The vane is the piece that air pushes round in a swing actuator. It turns the shaft, and a rubber seal will be moulded onto it afterwards.
- Chamber, from its middle on the shaft axis: radius 43.5 mm, ±12.5 mm wide, rim corners of 11.5 mm radius.
- The rubber needs 3 mm between this part and the wall round the arm and over a ring on each hub face, from 12.7 mm radius outward.
- Shaft: involute spline, module 0.9, 20 teeth, 20°, 19.8 mm over the tips, pushed in from one end.
- Opposite the arm, a rubber saddle rubs on the hub at 14.7 mm radius through half a turn. Its track must be smooth, with no flash.
- 8 bar on either face: 15 Nm, reversed at every stroke.
- -10 to +60 °C, greased.
- 20,000 a year, at low cost.

Glass-filled polyamide (PA6-GF30), injection moulded, gives arm, hub and spline in one shot. The mould parts across the axis at mid-width.

At 8 bar the arm's root bends with about 7.1 Nm. The 4 mm blade alone, 19 mm wide, would see 140 MPa, too much for this plastic. A 4 mm web in the middle plane, about 21 mm deep at the root, brings that to roughly 25 MPa.

The shaft's load spreads over 20 solid teeth with rounded roots. Draft would leave them touching on a short band, so the middle 6 mm is straight. There each tooth carries 83 N, at about 10 MPa. The roots remain the weak spot when hot and need a life test.

A parting line would wear the saddle, so the hub's far side is drafted one way only and the mould steps round it. A wider mouth at each end of the bore leads the shaft in.

CAD program (CadQuery, mm):

```python
"""Vane."""

import math
import cadquery as cq

DRAFT = 1
ROOM_R, ROOM_HALF, ROOM_ROUND = 43.5, 12.5, 11.5
FINE_DRAFT = 0.6  # on faces that seal or fit as they leave the tool
MODULE = 0.9
TEETH = 20
PRESSURE_ANGLE = 20
SPLINE_D = MODULE * (TEETH + 2)
BORE_TIPS = 17
HUB_PLAY = 0.05
HUB_R, HUB_HALF, HUB_MOUTH, TEETH_HALF, TEETH_ROUND = 14.7, 12.2, 20.8, 9, 0.2
TEETH_LAND = 3  # to each side of the middle the teeth have no draft, and lie flat on the shaft's
RING_IN = 12.7
BLADE_T, BLADE_GAP, ROOT_R = 4, 3, 14.2
TRACK_X, TRACK_LEAN = 4.5, 3  # the track's edge, along which the moulds' halves shut
WEB_ANGLE, WEB_END, WEB_TIP = 64, 36, 4.8


def tan(angle):
    return math.tan(math.radians(angle))


def polar(radius, angle):
    return radius * math.cos(math.radians(angle)), radius * math.sin(math.radians(angle))


def turned(points):
    """A body of revolution about z from its (r, z) corners."""
    return cq.Workplane("XZ").polyline(points).close().revolve(360, (0, 0, 0), (0, 1, 0))


def spline(root_d, play, cap=0):
    """The spline's section, grown by play on flanks and tips; cap rounds the tips over. A tooth stands on +x."""
    pitch, tip, pressure = MODULE * TEETH / 2, SPLINE_D / 2 + play, math.radians(PRESSURE_ANGLE)
    base = pitch * math.cos(pressure)

    def flank(radius, side):
        roll = math.acos(base / radius)
        return polar(radius, side * (90 / TEETH + math.degrees(play / base + math.tan(pressure) - pressure - math.tan(roll) + roll)))

    tooth = (
        cq.Workplane("XY")
        .moveTo(0, 0)
        .lineTo(*flank(base, -1))
        .threePointArc(flank(pitch, -1), flank(tip, -1))
        .threePointArc((tip + cap, 0), flank(tip, 1))
        .threePointArc(flank(pitch, 1), flank(base, 1))
        .close()
        .val()
    )
    section = cq.Sketch().circle(root_d / 2)
    for i in range(TEETH):
        section = section.face(tooth, angle=i * 360 / TEETH)
    return section.clean()


def sweep_section(grow):
    """The chamber's section from the axis to the rim, on the XZ plane."""
    return (
        cq.Sketch()
        .push([((ROOM_R + grow) / 2, 0)])
        .rect(ROOM_R + grow, 2 * (ROOM_HALF + grow))
        .reset()
        .vertices(">X")
        .fillet(ROOM_ROUND + grow)
    )


def hub_radius(z):
    return HUB_R - (ROOM_HALF - BLADE_GAP - z) * tan(FINE_DRAFT)


def track_side(half=ROOM_HALF - BLADE_GAP):
    """The side of the hub that runs on the saddle, from end to end of its track; half is its reach along the axis."""
    x = TRACK_X - half * tan(TRACK_LEAN)
    return (
        cq.Workplane("XZ")
        .polyline([(-ROOM_R, -half), (x, -half), (TRACK_X, 0), (x, half), (-ROOM_R, half)])
        .close()
        .extrude(ROOM_R, both=True)
    )


seat = ROOM_HALF - BLADE_GAP
blade = (
    cq.Sketch()
    .circle(ROOT_R)
    .push([(ROOM_R / 2, 0)])
    .rect(ROOM_R, BLADE_T)
    .reset()
    .clean()
    .vertices("<X")
    .fillet(0.8)
)
vane = (
    cq.Workplane("XY")
    .placeSketch(blade)
    .extrude(seat, taper=FINE_DRAFT)
    .intersect(cq.Workplane("XZ").placeSketch(sweep_section(-BLADE_GAP)).extrude(ROOT_R + 1, both=True))
    .union(cq.Workplane("XY").circle(RING_IN).extrude(HUB_HALF))
)

# a web in the middle plane carries the blade's load to the hub
x, y = polar(ROOT_R - 0.2, WEB_ANGLE)
web = (
    cq.Sketch()
    .polygon([(x, -y), (WEB_END, -WEB_TIP), (WEB_END, WEB_TIP), (x, y), (x, -y)])
    .vertices(">X")
    .fillet(0.8)
)
vane = vane.union(cq.Workplane("XY").placeSketch(web).extrude(BLADE_T / 2, taper=DRAFT))

# solid teeth with round roots, and a lead-in at each end
lean = (HUB_HALF - TEETH_LAND) * tan(FINE_DRAFT)
bore = (
    cq.Workplane("XY")
    .placeSketch(spline(BORE_TIPS + 2 * lean, HUB_PLAY + lean, TEETH_ROUND))
    .extrude(HUB_HALF - TEETH_LAND, taper=FINE_DRAFT)
    .faces(">Z")
    .wires()
    .toPending()
    .extrude(TEETH_LAND)
)
vane = (
    vane.cut(bore.mirror("XY", (0, 0, HUB_HALF / 2)))
    .cut(turned([(0, TEETH_HALF), (BORE_TIPS / 2, TEETH_HALF), (HUB_MOUTH / 2, TEETH_HALF + 1), (HUB_MOUTH / 2 + 0.05, HUB_HALF), (0, HUB_HALF)]))
    .mirror("XY", union=True)
)

# the saddle's track is drafted one way, so that no parting line runs along it
track = turned([(RING_IN - 1, -seat), (hub_radius(-seat), -seat), (HUB_R, seat), (RING_IN - 1, seat)]).intersect(track_side())

result = vane.union(track)
```
